- Top mount of a sprung drive unit: holds four upright guide rods parallel under a vehicle's deck.
- Datum: the drive's centre axis, at the underside of two mounting rails; x across, y rearward.
- Rails: x 164 to 188 and −164 to −188, running the full length, with M6 threads at x ±176, y −55, 0 and 55.
- Rods: 20 mm, ends tapped M10, at x ±160, y ±108. Springs of 45 mm diameter round them press up with 135 N each.
- A lift bracket, 6 mm thick, is welded below along x 76 to 82, y −54 to 38; it pulls down with 810 N.
- A lifting bar at x 45 to 57, y ±42 rises past the bridge's underside.
- Cable clamp: M5 screw at x −50, y 114.
- Pull: 430 N along y, at the floor, 259 mm below the rods' upper ends.
- Walls at x ±197. 200 a year.

The rods must stand parallel or the drive binds, so everything starts from one stiff plate. I use 10 mm S235, 376 × 256 mm, laser cut.

Each rod sits in a 20 mm seat, 2 mm deep. The four seats are milled in one set-up after the lift bracket is welded on, so weld distortion doesn't reach them. The rods' M10 screws are countersunk because the rails lie over their heads.

Two windows open the middle, one of them for the lifting bar. They leave bars 28 mm wide at the edges and a 24 mm crossbar for the bracket. Their outer corners are slanted to keep steel over the springs. At the plate's front and rear edges the springs still stand out by 2.5 mm, but about nine tenths of each end coil bears on the plate.

The pull gives 430 × 0.259/4 = 28 N m at each rod. Where an M6 countersink narrows the side bar to 14.6 mm, that is 115 MPa. The crossbar alone, over 200 mm, sees 100 MPa from 810 N.

The part in build123d (millimetres):

```python
"""Bridge. Top of the drive unit. The four rod seats are milled in one set-up after the lift bracket is welded on. z = 0 is the plate's underside, 10 below the underside of the rails"""

from build123d import *

CLEAR = {3: 3.4, 4: 4.5, 5: 5.5, 6: 6.6, 8: 9, 10: 11, 12: 13.5}
SINK = 2.24  # ISO 10642 head, in thread diameters
RODS = (320, 216)
ROD_D = 20
ROD_SEAT = 2
ROD_THREAD = 10
BUSH_FLANGE = (56, 6)
BRIDGE_RAIL_X = 176
BRIDGE_T = 10
BRIDGE_W = 256
BRIDGE_BAR = 28
BRIDGE_SCREW_Y = (-55, 0, 55)
UNIT_X = (RODS[0] + BUSH_FLANGE[0]) / 2
BRIDGE_SCREWS = [(s * BRIDGE_RAIL_X, y) for s in (1, -1) for y in BRIDGE_SCREW_Y]
LEAD_CLAMP_AT = (-50, (BRIDGE_W - BRIDGE_BAR) / 2)
LIFT_X = 76
LIFT_BRACKET = 6
UP = (Align.CENTER, Align.CENTER, Align.MIN)
SIGNS = (1, -1)


def outline(*corners):
    """A flat shape through corners (u, v), or (u, v, radius) where they are rounded."""
    face = Face(Wire.make_polygon([c[:2] for c in corners]))
    for u, v, radius in (c for c in corners if len(c) == 3):
        face = face.fillet_2d(radius, [face.vertices().sort_by_distance((u, v, 0))[0]])
    return face if face.normal_at().Z > 0 else -face


def grid(x, y):
    """The corners of a rectangle x by y about the origin."""
    return [(i * x / 2, j * y / 2) for i in SIGNS for j in SIGNS]


def facing(point, normal):
    """A place at point whose z axis is normal."""
    return Plane(origin=point, z_dir=normal).location


def sunk_hole(d, depth, hole=None, deeper=0):
    """A clearance hole with the seat of an ISO 10642 head."""
    CounterSinkHole((hole or CLEAR[d]) / 2, SINK * d / 2 + deeper, depth, 90)


y, rod_x = BRIDGE_W / 2 - BRIDGE_BAR, RODS[0] / 2
with BuildPart() as bridge:
    with BuildSketch():
        RectangleRounded(2 * UNIT_X, BRIDGE_W, 12)
    extrude(amount=BRIDGE_T)
    for s, x in ((-1, LIFT_X - 8), (1, LIFT_X + LIFT_BRACKET + 10)):
        side = [(x, y, 10), (s * (rod_x - 30), y, 10), (s * rod_x, y - 40, 10)]
        extrude(outline(*side, *[(u, -v, r) for u, v, r in side[::-1]]), amount=BRIDGE_T, mode=Mode.SUBTRACT)
    with Locations(grid(*RODS)):
        Cylinder(ROD_D / 2, ROD_SEAT, align=UP, mode=Mode.SUBTRACT)
        with Locations((0, 0, BRIDGE_T)):
            sunk_hole(ROD_THREAD, BRIDGE_T)
    with Locations([facing((x, v, 0), (0, 0, -1)) for x, v in BRIDGE_SCREWS]):
        sunk_hole(6, BRIDGE_T)
    with Locations(LEAD_CLAMP_AT):
        Hole(CLEAR[5] / 2)

result = bridge.part
```
